Keep a hydraulic cylinder roughly central on its fixed pin. That is the whole job, but the cylinder must still find its own line, because the welded frame round it isn't exact.

From the middle of the pin, two stainless cheeks have their inner faces at 28.24 mm on each side. The cylinder's eye is 24 mm wide and 40 mm in diameter; it should be free to drift 2.5 mm either way. The pin is 19.94 mm and doesn't turn, while the eye swings through about 41° on it. One piece goes on each side of the eye. There is only a light side load, under water with fine grit. With two cylinders on each machine, that makes 160 pieces a year.

The length follows from the gap. From the cheek at 28.24 mm to the eye's face at 12 mm plus 2.5 mm of drift leaves 13.74 mm. A spacer filling the whole gap would force the cylinder to follow every welding error.

The eye swings against the spacer's end, and the spacer can creep on a stainless pin. Phosphor bronze runs against both without galling and doesn't rust. The shape is a plain ring, turned, bored and parted off, then faced to length.

The bore is 20.2 mm, loose enough to slide over the pin by hand at assembly. The outside is 32 mm, which gives a 5.9 mm wall and stays within the 40 mm eye. The edges are chamfered 0.5 mm.

CAD program (CadQuery, mm):

```python
"""Anchor spacer."""

import cadquery as cq

T5 = 4.76
CHEEK_HALF = 33
PIN_D = 20
EYE_FLOAT = 2.5
RAM_EYE_W = 24

outside = 32
bore = PIN_D + 0.2
z0 = RAM_EYE_W / 2 + EYE_FLOAT
z1 = CHEEK_HALF - T5
edge = 0.5

result = (
    cq.Workplane("XY", origin=(0, 0, z0))
    .circle(outside / 2)
    .circle(bore / 2)
    .extrude(z1 - z0)
    .edges("%CIRCLE")
    .chamfer(edge)
)
```
